- Closes the opening over the cable plugs on the back of an amphibious drone. It is removed for charging, service and payload.
- Datum: x from the centre line, z forward from the tail plane, heights above the wing's middle plane.
- Opening: x ±81 from z 287 to 366, then x ±65 to z 407.
- Under its edge runs a ledge, 8 mm wide, along z 287 and along x ±81; its top lies 1.35 mm under the surface. Round the four side threads it is 17 mm across, with a 12 mm recess down to each thread.
- Outer surface to continue: 34 mm high at z 287, 59 at 366, 68 at 407 on the centre line; it falls slightly toward the sides.
- M4 threads at x ±73, z 295 and 357, and at x 0, z 399. Their axes cross the surface at these places and stand square to it. Their faces lie 2.8 mm under the surface, and their places scatter by up to 0.6 mm.
- It must hold down two lips of the neighbouring hatches: x 10 to 40 on each side, z 400 to 407, tops 1.35 mm under the surface.
- A connector ends at z 345 on the centre line, 7 mm under the surface. Its lead, 2.5 mm thick, runs on aft to z 334 and turns aside there; at z 340 its top lies 10.7 mm under the surface.
- Load: 350 Pa of suction in flight, about 6 N, plus hands and spray. Water on both sides. 25 a year.

With 25 a year and a double-curved face, sintered PA12 gives skin, ribs and screw pads in one piece without a tool.

The panel is 1.2 mm thick, which leaves 0.15 mm above the neighbours' lips. Such a thin sheet needs help across its width, so two ribs, 1.5 mm thick and reaching 8.6 mm under the surface, cross it at z 312 and 340. Both stay aft of z 345, where the connector leaves only 7 mm. The one at z 340 passes 2 mm above the connector's lead. They end at x ±70.75, 2.25 mm short of the ledge.

The edge stands 0.5 mm inside the opening all round. At each of the five screws a 10 mm pad reaches down 2.8 mm to the threaded seat, so tightening clamps solid material and doesn't bend the panel. The holes are 5.5 mm: in them an M4 screw can shift by 0.75 mm. A 13 mm spot face, 0.3 mm deep, gives a 12 mm washer a flat seat on the curve. The washer, with its 4.3 mm bore, sets the limit there: 0.5 + 0.15 = 0.65 mm, just enough for the scatter of 0.6 mm.

The part in CadQuery (millimetres):

```python
"""Rear hatch. Heights run toward -y: the outer surface lies on that side of the wing's middle plane, y = 0."""

import math
import cadquery as cq

EDGE = [(0, 809, 6), (66, 809, 6), (76, 808, 5), (85, 803, 3.8), (93, 794, 2.8), (98, 779, 2.3), (101, 750, 2.1), (111, 704, 1.9), (132, 659, 1.8),
        (175, 607, 1.8), (230, 570, 1.9), (285, 550, 2), (399, 512, 2), (655, 426, 2), (912, 339, 2)]  # x, leading edge z, fullness of the nose
CREST = [(0, 450, 72), (60, 450, 72), (90, 447, 68), (140, 437, 55), (200, 420, 43), (280, 395, 35), (453, 355, 28), (700, 300, 22.5), (912, 255, 18.5)]  # x, crest z, half thickness
TAIL_Z, TAIL_H = 48, 1.6  # trailing edge, left open as a drain
COVE_Z, COVE_H = 183, 15  # edge of the elevon bays
WEDGE_Z = 210  # behind it the section is a plain wedge
NOSE_STATIONS = (0, 24, 46, 60, 69, 77, 84, 89, 93, 96, 98, 99.5, 101, 104, 108, 113, 120, 129, 140, 153, 168, 186, 206, 228, 252, 278, 306, 338, 370, 402)
CHORD_STEPS = (0, 0.04, 0.09, 0.16, 0.25, 0.36, 0.5, 0.66, 0.83, 1, 1.15, 1.35, 1.55, 1.75, 1.9, 2, 2.15, 2.4, 2.7, 3)  # 0 leading edge, 1 crest, 2 wedge, 3 trailing edge
BOND = 0.2
HATCH_SEAM = 0.5
FAR = 200  # through cuts
HATCH_T, HATCH_R = 1.2, 4
HATCH_RIB_W, HATCH_RIB_H = 1.5, 8  # ribs under the hatch: thick, high
REAR_RIBS = [((-70, 70), (z, z)) for z in (312, 340)]  # each as (x from, x to), (z from, z to)
HATCH_X = 81
TAB_X = 65
AFT_Z = 366
REAR_HATCH_Z = 287
AFT_TAB_Z = 407
ROW_X = 73
REAR_SCREWS = [(ROW_X, 357), (ROW_X, 295), (0, 399)]
SPOT = 0.3
PAD_D = 10
PAD_DEPTH = 2.8
BOSS_DEPTH = 9.8
WASHER_D = 12
HATCH_HOLE = 5.5
FIN_X = 912
FIN_T = 4
SKIN_X = FIN_X - FIN_T - BOND / 2
FIN_APEX_Z = 280
BLEND_X, BLEND_H = 862, 24  # the skins flare into the fins, most at the trailing edge
CLEAR = {2.2: 2.4, 2.5: 2.9, 3: 3.4, 4: 4.5, 10: 10.5}
SIDES = (-1, 1)


def smooth(rows, at):
    """The rows' values at that place, on curves that pass through them and never overshoot."""
    k = min(max(sum(r[0] <= at for r in rows) - 1, 0), len(rows) - 2)

    def slope(i, c):
        p, q = ((rows[j + 1][c] - rows[j][c]) / (rows[j + 1][0] - rows[j][0]) for j in (max(i - 1, 0), min(i, len(rows) - 2)))
        return 2 * p * q / (p + q) if p * q > 0 else 0

    h = rows[k + 1][0] - rows[k][0]
    return [ease((at - rows[k][0]) / h, rows[k][c], h * slope(k, c), rows[k + 1][c], h * slope(k + 1, c)) for c in range(1, len(rows[0]))]


def ease(t, a, rise_a, b, rise_b):
    return (1 + 2 * t) * (1 - t) ** 2 * a + t * (1 - t) ** 2 * rise_a + t * t * (3 - 2 * t) * b + t * t * (t - 1) * rise_b


def station(x):
    return (*smooth(EDGE, abs(x)), *smooth(CREST, abs(x)))


def height(x, z):
    """Half the wing's thickness, with the blend into the fin."""
    return airfoil(x, z) + BLEND_H * (max(abs(x) - BLEND_X, 0) / (SKIN_X - BLEND_X)) ** 3.5 * (max(FIN_APEX_Z - z, 0) / (FIN_APEX_Z - TAIL_Z)) ** 1.4


def airfoil(x, z):
    """An elliptic nose, a smooth run from the crest, and the wedge."""
    edge, full, crest, half = station(x)
    wedge = (COVE_H - TAIL_H) / (COVE_Z - TAIL_Z)
    if z >= crest:
        return half * math.sqrt(max(1 - ((z - crest) / (edge - crest)) ** full, 0))
    if z <= WEDGE_Z:
        return TAIL_H + wedge * (z - TAIL_Z)
    return ease((z - WEDGE_Z) / (crest - WEDGE_Z), airfoil(x, WEDGE_Z), (crest - WEDGE_Z) * wedge, half, 0)


def normal(x, z):
    return cq.Vector(height(x - 0.5, z) - height(x + 0.5, z), -1, height(x, z - 0.5) - height(x, z + 0.5)).normalized()


def spot(x, u):
    edge, _, crest, _ = station(x)
    z = crest + (edge - crest) * math.cos(u * math.pi / 2) if u <= 1 else crest - (crest - WEDGE_Z) * (u - 1) if u <= 2 else WEDGE_Z - (WEDGE_Z - TAIL_Z) * (u - 2)
    return cq.Vector(x, -math.copysign(height(x, z), u), z)


def chord(x, depth, flat, reach=3):
    """The upper surface at one station, sunk by depth; flat keeps the points in the station's plane."""
    points = []
    for u in (u for u in CHORD_STEPS if u <= reach):
        at = x
        for _ in range(5 if flat else 1):
            p = spot(at, u) + (spot(at + 0.01, u) - spot(at - 0.01, u)).cross(spot(at, u + 1e-4) - spot(at, u - 1e-4)).normalized() * depth
            at += x - p.x
        points.append(cq.Vector(x if flat else p.x, p.y, p.z))
    return points


def curve(points):
    return cq.Edge.makeSpline(points, parameters=list(CHORD_STEPS[:len(points)]))


def closed(points):
    """A whole section from its upper half."""
    below = [cq.Vector(p.x, -p.y, p.z) for p in points]
    steps = CHORD_STEPS[:len(points)]
    outline = cq.Edge.makeSpline(below[:0:-1] + points, parameters=[-u for u in steps[:0:-1]] + list(steps))
    return cq.Wire.assembleEdges([outline, cq.Edge.makeLine(points[-1], below[-1])])


def both(values):
    return tuple(-v for v in values[:0:-1]) + tuple(values)


CENTRE = both(NOSE_STATIONS)


def layer(top, bottom, stations):
    """A shell that follows the upper surface between two depths."""
    wires = []
    for x in stations:
        a, b = (chord(x, depth, x in (stations[0], stations[-1])) for depth in (top, bottom))
        wires.append(cq.Wire.assembleEdges([curve(a), cq.Edge.makeLine(a[-1], b[-1]), curve(b), cq.Edge.makeLine(b[0], a[0])]))
    return cq.Workplane(obj=cq.Solid.makeLoft(wires))


def core(depth, stations, reach=2.4):
    """All of the wing that lies deeper than depth."""
    return cq.Workplane(obj=cq.Solid.makeLoft([closed(chord(x, depth, x in (stations[0], stations[-1]), reach)) for x in stations]))


def seat(x, z):
    """A place on the upper surface, with its z pointing out."""
    return cq.Plane(origin=(x, -height(x, z), z), normal=normal(x, z))


def pairs(points):
    return [(s * x, z) for x, z in points for s in (SIDES if x else (1,))]


def peg(place, d, start, end):
    """A cylinder along the z of the place."""
    return cq.Workplane(place).workplane(offset=start).circle(d / 2).extrude(end - start)


def mirrored(half):
    return half + [(-x, z) for x, z in half[::-1]]


REAR_HATCH = mirrored([
    (TAB_X - HATCH_SEAM, AFT_TAB_Z - HATCH_SEAM),
    (TAB_X - HATCH_SEAM, AFT_Z - HATCH_SEAM),
    (HATCH_X - HATCH_SEAM, AFT_Z - HATCH_SEAM),
    (HATCH_X - HATCH_SEAM, REAR_HATCH_Z + HATCH_SEAM),
])

plan = cq.Workplane("XZ").polyline(REAR_HATCH).close().extrude(FAR).edges("|Y").fillet(HATCH_R)
cover = layer(0, HATCH_T, CENTRE).intersect(plan)

inside = core(HATCH_T / 2, CENTRE)
ribs = cq.Workplane("XZ")
for xs, zs in REAR_RIBS:
    ribs = ribs.moveTo(sum(xs) / 2, sum(zs) / 2).rect(xs[1] - xs[0] + HATCH_RIB_W, zs[1] - zs[0] + HATCH_RIB_W)
ribs = ribs.extrude(FAR).intersect(inside).cut(inside.translate((0, HATCH_RIB_H, 0)))
cover = cover.union(ribs)

for place in [seat(*p) for p in pairs(REAR_SCREWS)]:
    cover = (
        cover.union(peg(place, PAD_D, -PAD_DEPTH, -HATCH_T + SPOT))
        .cut(peg(place, WASHER_D + HATCH_HOLE - CLEAR[4], -SPOT, 2))
        .cut(peg(place, HATCH_HOLE, -BOSS_DEPTH, 0))
    )

result = cover
```
